This is the lower tray of a pocket eyeshadow compact, 300,000 a year. It must survive a 1 m drop at 115 g, and its underside takes a label. Datum: centre of the underside's 108.5 mm square, hinge ears left out, y rearward, z up.

- Lid: rim x ±54.25, y −54.25 to 59.75, landing at z 6.5. It swings 180° about y 56.94, z 3.33 on two knuckles, 5 mm thick, outer faces x ±41.55.
- Pins: coiled spring, 2 x 16 mm, for 2.0 to 2.1 mm holes, x ±35 to ±51.
- Catch: a tab 22.5 mm wide and 1.1 mm thick hangs flush with the lid's front to z 3.1; a thumb lifts it. Its 6 mm barb crests at y −52.70, z 3.85 to 4.0. Overlap 0.45 mm.
- Insert (ABS, permanent): 5.7 mm tall, top at z 7.0, sides x ±52.65, y −52.65 to 58.15. Its outline steps in with the tray's: to y −51.05 over x ±21.6 in front, and to y 52.65 over x ±43.35 at the rear. Its side skirts pass the pins' outer ends.

The tray has to guide an insert, grip two pins and catch a tab, yet stay flat below. I mould it in ABS, which is tough, gives at the catch and welds to the ABS insert. The floor is 1.3 mm and the walls 1.4 mm, with 1° of draft.

In front, the wall steps back 1.6 mm over 40 mm. The tab then hangs in this recess, all but flush with the front, and a thumb reaches under it. A bead 6 mm long, of 0.6 mm radius, crests at y −53.15, which gives the 0.45 mm of overlap.

At the rear, a notch 83.5 mm wide leaves the knuckles 0.2 mm of play a side. The ears beside it are rounded above and below, so the lid's rim can swing round them. Bosses inside them, bored 2.0 mm by core-pin slides, grip each pin over about 8.5 mm. Beyond x ±51 a slot admits the insert's skirt, which shuts the pins in. The gate's scar lies in a dimple 0.3 mm deep, clear of the label.

The part in CadQuery (millimetres):

```python
"""Base."""

import math
import cadquery as cq

WIDTH, EAR = 108.5, 5.5  # a square body, with two hinge ears behind it
FRONT, REAR = -WIDTH / 2, WIDTH / 2 + EAR
CORNER_R, INNER_R, EDGE_R = 0.8, 0.4, 0.3
DRAFT, SHUT_OFF = 1, 5  # degrees: on walls, and on edges where the parting line steps
LEAN = math.tan(math.radians(DRAFT))
BASE_H, BASE_WALL = 6.5, 1.4
BASE_FLOOR = 1.3
RECESS_W, RECESS_D = 40, 1.6
NOTCH_W = 83.5
DIMPLE_D, DIMPLE_H = 8, 0.4  # in the floor, clears the insert's gate scar
SCAR_Y, SCAR_D, SCAR_H, SCAR_SINK = 15, 1.5, 0.2, 0.3  # the base's own gate scar, sunk under the label
SEAM = 0.2
EAR_CLEAR = 0.3
RIM_GAP = 0.15  # at the hinge, so that the rims always meet at the front first
AXIS_Y, AXIS_Z = (REAR + WIDTH / 2 - BASE_H * LEAN) / 2, (BASE_H + RIM_GAP) / 2
EAR_BORE = 2
MOUTH_D, LEAD = 2.4, 0.4  # lead-ins
BOSS_R, BOSS_X = 2.3, 51  # round the bore, inside the ear; the insert's skirt drops past its end and shuts the pin in
SKIRT_END = AXIS_Y + 0.3
RELIEF_W, RELIEF_D = 21.5, 0.1
BEAD_L, BEAD_R, BEAD_DROP = 6, 0.6, 1.9
BEAD_Y = FRONT + RECESS_D + RELIEF_D


def upright(edge):
    """Whether this is an upright edge of a drafted prism."""
    return abs(edge.tangentAt(0.5).z) > 0.9


def plan(top, bottom, inset=0):
    """A prism with the outline of the base, with thumb recess and hinge notch, moved in by inset at the top and narrower below."""
    height = top - bottom
    foot = inset + height * LEAN
    body = (
        cq.Workplane("XY", origin=(0, EAR / 2, top))
        .rect(WIDTH - 2 * inset, WIDTH + EAR - 2 * inset)
        .extrude(-height, taper=DRAFT)
    )
    recess = (
        cq.Workplane("XY", origin=(0, FRONT, bottom))
        .rect(RECESS_W + 2 * foot, 2 * (RECESS_D + foot))
        .extrude(height, taper=DRAFT)
    )
    notch = (
        cq.Workplane("XY", origin=(0, REAR, bottom))
        .rect(NOTCH_W + 2 * foot, 2 * (EAR + foot))
        .extrude(height, taper=DRAFT)
    )
    return body.cut(recess).cut(notch)


def disc(diameter, y, z0, z1, angle=DRAFT):
    """A disc that has this diameter at z0 and narrows toward z1."""
    height = abs(z1 - z0)
    end_r = diameter / 2 - height * math.tan(math.radians(angle))
    return cq.Solid.makeCone(diameter / 2, end_r, height, cq.Vector(0, y, z0), cq.Vector(0, 0, z1 - z0))


def bores(z, steps):
    """The two pin bores on the hinge's axis; steps are (x, diameter), from the mouth inward."""
    return (
        cq.Workplane("XY", origin=(0, AXIS_Y, z))
        .polyline([(steps[-1][0], 0), (steps[0][0], 0)] + [(x, d / 2) for x, d in steps])
        .close()
        .revolve(360, (0, 0, 0), (1, 0, 0))
        .mirror("YZ", union=True)
    )


def ear_bores():
    return bores(AXIS_Z, [(WIDTH / 2, MOUTH_D + 2 * (WIDTH / 2 - BOSS_X) * LEAN), (BOSS_X, MOUTH_D), (BOSS_X - LEAD, EAR_BORE), (NOTCH_W / 2, EAR_BORE)])


def base_blank():
    """The outside of the base, still solid."""
    blank = plan(BASE_H, 0)
    blank = blank.edges().filter(lambda e: upright(e) and abs(e.Center().x) > WIDTH / 2 - 1).fillet(CORNER_R)
    blank = blank.edges().filter(lambda e: upright(e) and abs(e.Center().x) < NOTCH_W / 2 + 1).fillet(INNER_R)
    blank = blank.faces("<Z").edges().fillet(EDGE_R)
    # The ears are rounded above and below, so that the lid's rim swings round them
    rounding = (
        cq.Workplane("YZ", origin=(0, AXIS_Y - EAR_CLEAR, 0))
        .moveTo(0, 0)
        .threePointArc((BASE_H / 2, BASE_H / 2), (0, BASE_H))
        .vLine(BASE_H / 2)
        .hLine(EAR)
        .vLine(-2 * BASE_H)
        .hLine(-EAR)
        .close()
        .extrude(WIDTH, both=True)
    )
    return blank.cut(rounding)


def base_pocket():
    # A boss across each ear carries the pin, and leaves a slot along the side wall for the insert's skirt
    bosses = (
        cq.Workplane("YZ", origin=(0, AXIS_Y, AXIS_Z))
        .moveTo(-BOSS_R, 0)
        .threePointArc((-BOSS_R * math.sqrt(0.5), BOSS_R * math.sqrt(0.5)), (0, BOSS_R))
        .lineTo(EAR, BOSS_R)
        .lineTo(EAR, -AXIS_Z)
        .lineTo(-BOSS_R - AXIS_Z * LEAN, -AXIS_Z)
        .close()
        .extrude(WIDTH / 2, both=True)
    )
    slot = (
        cq.Workplane("XY", origin=(BOSS_X + EAR / 2, SKIRT_END + SEAM - EAR, AXIS_Z + BOSS_R))
        .placeSketch(cq.Sketch().rect(EAR, 2 * EAR).vertices().fillet(INNER_R))
        .extrude(-(AXIS_Z + BOSS_R), taper=DRAFT)
    )
    bosses = bosses.cut(slot).cut(slot.mirror("YZ"))

    pocket = plan(BASE_H, BASE_FLOOR, BASE_WALL).edges().filter(upright).fillet(INNER_R)
    pocket = pocket.cut(bosses).faces("<Z").edges().fillet(EDGE_R)
    return pocket.union(disc(DIMPLE_D, 0, BASE_FLOOR, BASE_FLOOR - DIMPLE_H, 60))


def relief():
    """The shallow panel in the thumb recess, with the catch bead at its foot."""
    foot_w = RELIEF_W - 2 * BEAD_DROP * math.tan(math.radians(SHUT_OFF))
    return (
        cq.Workplane("XZ", origin=(0, BEAD_Y, BASE_H))
        .polyline([(-RELIEF_W / 2, 0), (-foot_w / 2, -BEAD_DROP), (foot_w / 2, -BEAD_DROP), (RELIEF_W / 2, 0)])
        .close()
        .extrude(RECESS_D)
    )


def bead():
    """The catch bead, a bar with round ends."""
    end_x = BEAD_L / 2 - BEAD_R
    diagonal = BEAD_R * math.sqrt(0.5)
    return (
        cq.Workplane("XY", origin=(0, BEAD_Y, BASE_H - BEAD_DROP))
        .moveTo(-BEAD_L / 2, 0)
        .threePointArc((-end_x - diagonal, -diagonal), (-end_x, -BEAD_R))
        .lineTo(end_x, -BEAD_R)
        .threePointArc((end_x + diagonal, -diagonal), (BEAD_L / 2, 0))
        .close()
        .revolve(360, (0, 0, 0), (1, 0, 0))
    )


result = (
    base_blank()
    .cut(base_pocket())
    .cut(relief())
    .union(bead())
    .cut(ear_bores())
    .cut(disc(DIMPLE_D, SCAR_Y, 0, SCAR_SINK, 60))
    .union(disc(SCAR_D, SCAR_Y, SCAR_SINK, SCAR_SINK - SCAR_H))
)
```
